A coupling turns at 2,900 rpm inside an open iron carrier, and fingers must be kept off it, to ISO 13857. The fitter still wants to see the coupling, and air should pass.

All sizes count from the carrier's foot, along the axis. The carrier's bore is Ø176, from a shoulder at 14 to a step at 161. Its sides are open between 18 and 153, but for four struts, 39 mm wide, at top, bottom and both sides. The bottom strut has two M5 threads, at 45 and 125. The turning cup is Ø124 and lies bare from 108 to 148.

Someone may lean on it with 100 N. It stands in a chemical plant, where it is hosed down, and must need a tool to remove. 300 a year.

Stainless 304 sheet stands the hosing without paint. It is perforated on the laser, rolled and butt-welded into a closed hoop. That is stiffer than an open one, and the carrier's bore backs it all round.

The hoop is Ø175.6, to slip into the Ø176 bore, and 1.5 mm thick. It runs from the shoulder at 14 to 158, past both ends of the windows. Its inside stands 24 mm from the cup. ISO 13857 asks for 20 mm behind round holes of up to 10 mm, so the holes are Ø10.

They lie in twelve staggered rows, 11 mm apart, with about 5 mm of metal between neighbours. That lets air and sight through and keeps the sheet firm.

Strips at top and bottom stay plain. The weld lies in the upper one, behind the top strut. The lower one has two Ø5.5 holes for the M5 screws, so the guard comes out only with a tool.

CAD program (CadQuery, mm):

```python
"""Guard. Perforated sheet, rolled and welded into a closed hoop, which the bore of the carrier (the lantern) backs all round. Its seam lies behind the top strut.

Z runs along the axis, from the carrier's foot, and +Y is up.
"""

import cadquery as cq

CLEAR = {4: 4.5, 5: 5.5, 6: 6.6, 8: 9, 10: 11, 12: 14.5, 16: 18}
LANTERN_BORE = 176
GUARD_T, GUARD_L, GUARD_HOLE, GUARD_PITCH, GUARD_ROWS, GUARD_AROUND = 1.5, 144, 10, 11, 12, 26  # by ISO 13857, holes to 10 keep fingers from the cup, 24 away
GUARD_AT, GUARD_SCREWS, GUARD_D = 14, (45, 125), 175.6
GUARD_TOP_ROW, GUARD_PLAIN = 147, 10  # it is left plain for so many degrees beside seam and screws

GUARD_GRID = [(GUARD_TOP_ROW - row * GUARD_PITCH, (k + row % 2 / 2) * 360 / GUARD_AROUND) for row in range(GUARD_ROWS) for k in range(GUARD_AROUND)]
PERFORATIONS = [(z, angle) for z, angle in GUARD_GRID if abs(angle % 180 - 90) > GUARD_PLAIN]

r = GUARD_D / 2
hoop = (
    cq.Workplane("XY", origin=(0, 0, GUARD_AT))
    .circle(r)
    .circle(r - GUARD_T)
    .extrude(GUARD_L)
)

punch = cq.Workplane("YZ", origin=(r - 3, 0, 0)).circle(GUARD_HOLE / 2).extrude(4)
perforations = cq.Workplane("XY").newObject(
    [punch.rotate((0, 0, 0), (0, 0, 1), angle).translate((0, 0, z)).val() for z, angle in PERFORATIONS]
)

screw_holes = (
    cq.Workplane("XZ", origin=(0, 3 - LANTERN_BORE / 2, 0))
    .pushPoints([(0, z) for z in GUARD_SCREWS])
    .circle(CLEAR[5] / 2)
    .extrude(4)
)

result = hoop.cut(perforations).cut(screw_holes)
```
